Half of the gear housing in a toy robot's right boot, on the side toward the other leg, 50,000 a year. With the wheel axle at the seam as datum (x to the heel, y up, z into this half), it carries a 2 mm axle at the origin, 2 mm fixed pins for gears of 19.7 mm diameter at (9.46, 6.63) and (21.51, 6.63) with their end faces at z = 1.0 and 3.5, and at (33.56, 6.63) a motor, 20.1 mm round with flats 15.1 apart, from z = 6.5 to 31.5, whose terminals stick out behind and whose gear must keep its 12.05 mm centre. The outer half is screwed on at the seam, two posts of the sole take screws at x = -14.6 and 49.1 under y = 0.4, and a 24 mm tyre turns round the axle between z = 6 and 9.

Centre distances decide whether such small gears run, so one piece holds both pins and the motor. It is moulded in ABS with a 1.4 mm wall. The pins press into blind holes of 1.94 mm, and low bosses round them hold the gears 0.1 mm from their end faces.

The motor lies in a deep cup. A mould needs draft, and 0.8° over that depth would leave it about 0.4 mm loose at the mouth. Six narrow crush ribs therefore run down the cup, two on each flat and one on each round side. Their crests have no draft along the can and bite by 0.05 mm, so the motor stays square. The cup's floor sets its depth and has a window for the terminals.

Two long posts take the screws of the outer half. The front one would foul the tyre if it stood close to the gears, so a web carries it out to a good 1 mm beyond the tread. Half ears, 1.6 mm thick, sit on the sole's posts. Inside corners are rounded, mostly by 0.7 mm.

The model, in CadQuery:

```python
"""Right case inner."""

import math
import cadquery as cq


def polar(r, angle, origin=(0, 0)):
    return origin[0] + r * math.cos(math.radians(angle)), origin[1] + r * math.sin(math.radians(angle))


def lean(height, angle):
    return abs(height) * math.tan(math.radians(angle))


RIB_DRAFT = 0.6
BITE = 0.05
GATE_ROOM = 0.4  # more play where a gate leaves its vestige
SCREW_HOLE = 2.5
PILOT_D = 1.8
PILOT_DEPTH = 7.4
FLOOR = 1.6
DC_MOTOR_D = 20.1  # can diameter
DC_MOTOR_FLATS = [15.1]  # thickness over the can's flats; none if it is round
DC_MOTOR_BODY = 25  # length of the can and its end cap
DC_MOTOR_CAP = 5  # length of the end cap
MODULE = 0.5
PINION_TEETH = 10
GEAR_TEETH = 38
AXLE_TEETH = 36
GEAR_STEP = 2.5
PIN_D = 2
TRAIN_ANGLE = 35
PRESS_D = PIN_D - 0.06
MESH_PLAY = 0.05  # on each centre distance
SECOND_AT = polar(MODULE * (PINION_TEETH + AXLE_TEETH) / 2 + MESH_PLAY, TRAIN_ANGLE)
FIRST_AT = polar(MODULE * (PINION_TEETH + GEAR_TEETH) / 2 + MESH_PLAY, 0, SECOND_AT)
MOTOR_AT = polar(MODULE * (PINION_TEETH + GEAR_TEETH) / 2 + MESH_PLAY, 0, FIRST_AT)
CASE_ROOM, CASE_WALL, CASE_DRAFT = 3.8, 1.4, 0.8  # half the width inside; the draft inside
CASE_FILLET, CUP_FILLET = CASE_WALL / 2, 0.5  # inside corners; the smaller one clears the motor's end cap
FIRST_Z = 0.3 - CASE_ROOM
GEAR_PINS = [(FIRST_AT, -5.8), (SECOND_AT, -4.1)]  # each stands on the floor of its hole
CASE_LOBES = [((0, 0), 9.8), (SECOND_AT, 10.3), (FIRST_AT, 10.3), (MOTOR_AT, 10.8)]
CASE_SCREWS = [(-3.2, 16.4), (MOTOR_AT[0] + 7.8, MOTOR_AT[1] + 12)]
CASE_POST_D, CASE_POST_L, CASE_WEB = 6.8, 8.4, [(-4.6, 16), (-4.6, 8), (4, 8), (4, 14.4)]  # the screws' posts, and the web that holds the first one clear of the tyre
CASE_EARS, EAR_Y = [-14.6, MOTOR_AT[0] + 15.5], 0.4
MOTOR_Z, MOTOR_RIB, MOTOR_RIB_Y = -6.5, 0.3, 3.5  # its front face; the crush ribs that centre it

back, end = -CASE_ROOM - CASE_WALL, MOTOR_Z - DC_MOTOR_BODY
faces = (FIRST_Z - 0.1, FIRST_Z + GEAR_STEP - 0.1)


def inset(points, by):
    """The corners of a counter-clockwise outline, moved inward."""
    ring = [cq.Vector(x, y, 0) for x, y in points]
    moved = []
    for a, p, b in zip(ring[-1:] + ring, ring, ring[1:] + ring[:1]):
        n1, n2 = (cq.Vector(0, 0, 1).cross(e.normalized()) for e in (p - a, b - p))
        corner = p + (n1 + n2) * (by / (1 + n1.dot(n2)))
        moved.append((corner.x, corner.y))
    return moved


def turned(profile, at=(0, 0, 0)):
    """A profile of (radius, height), revolved about the upright axis through at."""
    return (
        cq.Workplane("XZ")
        .polyline(profile)
        .close()
        .revolve(360, (0, 0, 0), (0, 1, 0))
        .rotate((0, 0, 0), (0, 0, 1), 37)
        .translate(at)
    )


def rod(d, start, end, at=(0, 0, 0), draft=0):
    return turned([(0, start), (d / 2, start), (d / 2 - lean(end - start, draft), end), (0, end)], at)


def bore(d, start, end, at=(0, 0, 0), lead=0.2):
    """A hole, drilled downward, with a lead-in at its start."""
    return turned([(0, start + 0.1), (d / 2 + lead + 0.1, start + 0.1), (d / 2, start - lead), (d / 2, end), (0, end)], at)


def pilot(x, y):
    r, taper = PILOT_D / 2, lean(PILOT_DEPTH / 2, RIB_DRAFT)
    return turned([(0, 0.1), (r + 0.25, 0.1), (r + taper, -0.3), (r - taper, -PILOT_DEPTH), (0, -PILOT_DEPTH)], (x, y, 0))


def motor_can(z0, z1, grow=0, draft=0):
    """The 130 can's outline, with its flats toward x."""
    x0 = DC_MOTOR_FLATS[0] / 2 + grow
    x1 = x0 - lean(z1 - z0, draft)
    flats = cq.Workplane("XZ").polyline([(-x0, z0), (x0, z0), (x1, z1), (-x1, z1)]).close().extrude(15, both=True)
    return rod(DC_MOTOR_D + 2 * grow, z0, z1, draft=draft).intersect(flats)


def case_outline(shrink=0):
    """One outline round the gears, the screws' posts and the ears, with its inside corners rounded."""
    outline = cq.Sketch()
    for at, r in [*((at, r + CASE_WALL - 0.1) for at, r in CASE_LOBES), *((at, CASE_POST_D / 2) for at in CASE_SCREWS)]:
        outline = outline.push([at]).circle(r - shrink).reset()
    web = inset(CASE_WEB, shrink)
    return (
        outline.polygon([*web, web[0]])
        .push([(x + toward * 3, EAR_Y + FLOOR / 2) for x, toward in zip(CASE_EARS, (1, -1))])
        .rect(11 - 2 * shrink, FLOOR - 2 * shrink)
        .reset()
        .clean()
        .vertices("not(<X or >X)")
        .fillet(CASE_FILLET + shrink)
        .reset()
    )


def case_half():
    """The drafted outline, hollowed for the gears and drilled through the ears."""
    floor = -CASE_ROOM
    half = (
        cq.Workplane("XY")
        .placeSketch(case_outline(), case_outline(lean(back, RIB_DRAFT)).moved(cq.Location(cq.Vector(0, 0, back))))
        .loft(ruled=True)
    )
    for at, r in CASE_LOBES:
        room = turned([(0, 0), (r, 0), (r - lean(floor, CASE_DRAFT), floor), (0, floor)], (*at, 0))
        half = half.cut(room.edges("<Z").fillet(CASE_FILLET))
    return half.cut(case_ear_holes())


def case_ear_holes():
    return (
        cq.Workplane("XZ", origin=(0, EAR_Y - 0.5, 0))
        .pushPoints([(x, 0) for x in CASE_EARS])
        .circle(SCREW_HOLE / 2)
        .extrude(-(FLOOR + 1))
    )


def motor_cup(wall):
    """The cup that the motor lies in: its room, or that much more."""
    can = motor_can(end - wall, -CASE_ROOM + (-0.5 if wall else 0.5), 0.05 + wall, -RIB_DRAFT if wall else -CASE_DRAFT)
    return can.translate((*MOTOR_AT, 0))


def motor_ribs():
    """Two crush ribs on each flat and one on each arc: a ramp leads the can onto a narrow crest without draft."""
    top = -CASE_ROOM - 0.2

    def section(z, crest):
        y = MOTOR_RIB / 2 + lean(top - z, RIB_DRAFT)
        return cq.Wire.makePolygon([cq.Vector(*p, z) for p in [(crest, -y), (1, -y), (1, y), (crest, y)]], close=True)

    sections = [section(top, 0.4), section(top - 1.5, -BITE), section(end + DC_MOTOR_CAP, -BITE), section(end, -2 * BITE)]
    crush = cq.Workplane(obj=cq.Solid.makeLoft(sections, True))
    spots = [(angle, DC_MOTOR_FLATS[0] / 2, s * MOTOR_RIB_Y) for angle in (0, 180) for s in (1, -1)] + [(angle, DC_MOTOR_D / 2, 0) for angle in (90, 270)]
    return [
        crush.translate((x, y, 0)).rotate((0, 0, 0), (0, 0, 1), angle).translate((*MOTOR_AT, 0))
        for angle, x, y in spots
    ]


case = case_half().union(motor_cup(CASE_WALL))

# the cup's root
root = (MOTOR_AT[0] - DC_MOTOR_FLATS[0] / 2 - CASE_WALL, MOTOR_AT[1], back)
case = case.edges(cq.selectors.NearestToPointSelector(root)).fillet(CASE_FILLET)

case = case.union(rod(6.4, back + 1, GEAR_PINS[0][1] - 1, (*FIRST_AT, 0)))
for at in CASE_SCREWS:
    case = case.union(rod(CASE_POST_D - 2 * lean(back, RIB_DRAFT), back, -CASE_POST_L, (*at, 0), draft=RIB_DRAFT))

# the gears' thrust faces
case = case.union(rod(4, back + 1, faces[0], (*FIRST_AT, 0))).union(rod(3.9, back + 1, faces[1], (*SECOND_AT, 0)))

# the motor's room, the opening behind its end cap, and the axle's hole
case = case.cut(motor_cup(0).faces("<Z").edges().fillet(CUP_FILLET))
case = case.cut(cq.Workplane("XY").box(6.6, 16, 4).edges("|Z").fillet(1).translate((*MOTOR_AT, end - 1)))
case = case.cut(bore(PIN_D + 0.15, -CASE_ROOM, back - 1))

for rib in motor_ribs():
    case = case.union(rib)

# the first gear's gate runs in this groove
case = case.cut(turned([(2.1, 0.1), (2.4, -GATE_ROOM), (3.6, -GATE_ROOM), (4.3, 0.1)], (*FIRST_AT, -CASE_ROOM)))

for (at, floor), face in zip(GEAR_PINS, faces):
    case = case.cut(bore(PRESS_D, face, floor, (*at, 0)))
for at in CASE_SCREWS:
    case = case.cut(pilot(*at))

result = case.mirror("XY")
```
